The nut of a screw jack pushes up a hollow post that carries one corner of a pallet lift. Take the nut's lower face as datum.

It runs on a steel screw, Tr24x5, with up to 5 kN on it at about 100 rpm, for short lifts all day. Grease runs down the screw from above.

The post's lower face rests on the nut 12 mm above the datum. The post has a 32 mm bore, which is free up to 45 mm above the datum, and four M5 threads on a 48 mm circle. It must be screwed on from below.

The nut also guides the post's foot in the jack's 60 mm bore, over 80 mm of travel. A proximity switch in the bore's wall must sense it at the lowest position. Make 160 a year.

Sliding on both the steel screw and the jack's bore calls for a bearing metal, so the whole nut is turned from phosphor bronze bar.

The flange does three jobs: it carries the post, guides it and trips the switch. It is 59.85 mm across, which leaves 0.15 mm in the bore, and 12 thick. Four 5.5 mm holes let the M5 screws come up from below.

Above it a 31.95 mm barrel centres the post in its 32 mm bore. The nut is 44 long in all, which just stays within the free bore.

Both thread ends are flared over 3 mm, so 38 mm or 7.6 turns bear fully. With 2.5 mm of flank on a 21.5 mm mean diameter, that is about 1280 mm2. The worst 5 kN gives 3.9 MPa, low enough for slow greased running. The upper flare also collects the grease.

CAD program (build123d, mm):

```python
"""Lift nut. Its lower face, the datum, lies at z = 135."""

import math
from functools import cache
from build123d import *

FIT = 0.05  # comes off the barrel that centres the post; the sliding flange has 0.15 off
LEAD_IN = 0.5
CLEAR = {3: 3.4, 4: 4.5, 5: 5.5, 6: 6.6, 8: 9, 10: 11}
LIFT_STOPS = (-32, 48)
JACK_BORE = 60
SCREW_D, SCREW_LEAD, SCREW_DEPTH, SCREW_ROOT_W, SCREW_COLLAR_TOP = 24, 5, 2.75, 1.8, 103  # Tr24x5
NUT_Z, NUT_L, NUT_FLANGE, NUT_D, NUT_CIRCLE = SCREW_COLLAR_TOP - LIFT_STOPS[0], 44, 12, 32, 48
POST_Z = NUT_Z + NUT_FLANGE
CUT = Mode.SUBTRACT


def rod(d, z, points=((0, 0),), mode=Mode.ADD):
    """Upright cylinders between two heights."""
    with Locations(*[(x, y, sum(z) / 2) for x, y in points]):
        Cylinder(d / 2, abs(z[1] - z[0]), mode=mode)


def circle_of(d, count, start=0, at=(0, 0)):
    angles = [math.radians(start + 360 * k / count) for k in range(count)]
    return [(at[0] + d / 2 * math.cos(a), at[1] + d / 2 * math.sin(a)) for a in angles]


def stepped(start, outside, inside=(), edge=LEAD_IN):
    """Half section of a turned piece from z = start. A step is (diameter, z where it ends), and a taper adds its last diameter. Square outer corners are chamfered."""
    def side(steps):
        ends = [start, *[step[1] for step in steps]]
        points = [p for (d, z, *taper), before in zip(steps, ends) for p in (Vector(d / 2, before), Vector((taper or [d])[0] / 2, z))]
        return [p for k, p in enumerate(points) if not k or p != points[k - 1]]

    corners, points = side(outside) + side(inside or [(0, outside[-1][1])])[::-1], []
    for a, b, c in zip(corners[-1:] + corners, corners, corners[1:] + corners[:1]):
        size = min(edge, 0.4 * (a - b).length, 0.4 * (c - b).length)
        sharp = b.X == 0 or size < 0.19 or (b - a).cross(c - b).Z <= 0 or abs((b - a).dot(c - b)) > 1e-6
        points += [b] if sharp else [b + (a - b).normalized() * size, b + (c - b).normalized() * size]
    with BuildSketch(Plane.XZ) as half:
        Polygon(*points, align=None)
    return half.sketch


NUT_SCREWS = circle_of(NUT_CIRCLE, 4)
NUT_BORE = SCREW_D - SCREW_LEAD
THREAD_START = SCREW_COLLAR_TOP + 3  # where the middle of the screw's groove crosses +x; the nut's lies half a lead higher


def thread_groove(root, beyond):
    """One turn of a 30 degree trapezoidal groove, from its root's radius to a radius past the crest."""
    wide = SCREW_ROOT_W / 2 + abs(beyond - root) * math.tan(math.radians(15))
    with BuildPart() as groove:
        with BuildLine() as path:
            Helix(SCREW_LEAD, SCREW_LEAD, root)
        with BuildSketch(Plane.XZ):
            Polygon((root, -SCREW_ROOT_W / 2), (beyond, -wide), (beyond, wide), (root, SCREW_ROOT_W / 2), align=None)
        sweep(path=path.line, is_frenet=True)
    return groove.part


def lift_nut_section():
    top = NUT_Z + NUT_L
    return stepped(NUT_Z, [(JACK_BORE - 0.15, POST_Z), (NUT_D - FIT, top)], [(NUT_BORE + 6, NUT_Z + 3, NUT_BORE), (NUT_BORE, top - 3), (NUT_BORE, top, NUT_BORE + 6)])


@cache
def make_lift_nut():  # its flange slides in the jack body as the lower guide
    groove = thread_groove(NUT_BORE / 2 + SCREW_DEPTH, NUT_BORE / 2 - 0.4)
    with BuildPart() as part:
        revolve(lift_nut_section(), Axis.Z)
        for z in range(THREAD_START + 4 * SCREW_LEAD, NUT_Z + NUT_L, SCREW_LEAD):
            with Locations((0, 0, z + SCREW_LEAD / 2)):
                add(groove, mode=CUT)
        rod(CLEAR[5], (NUT_Z, POST_Z), NUT_SCREWS, CUT)
    return part.part


result = make_lift_nut()
```
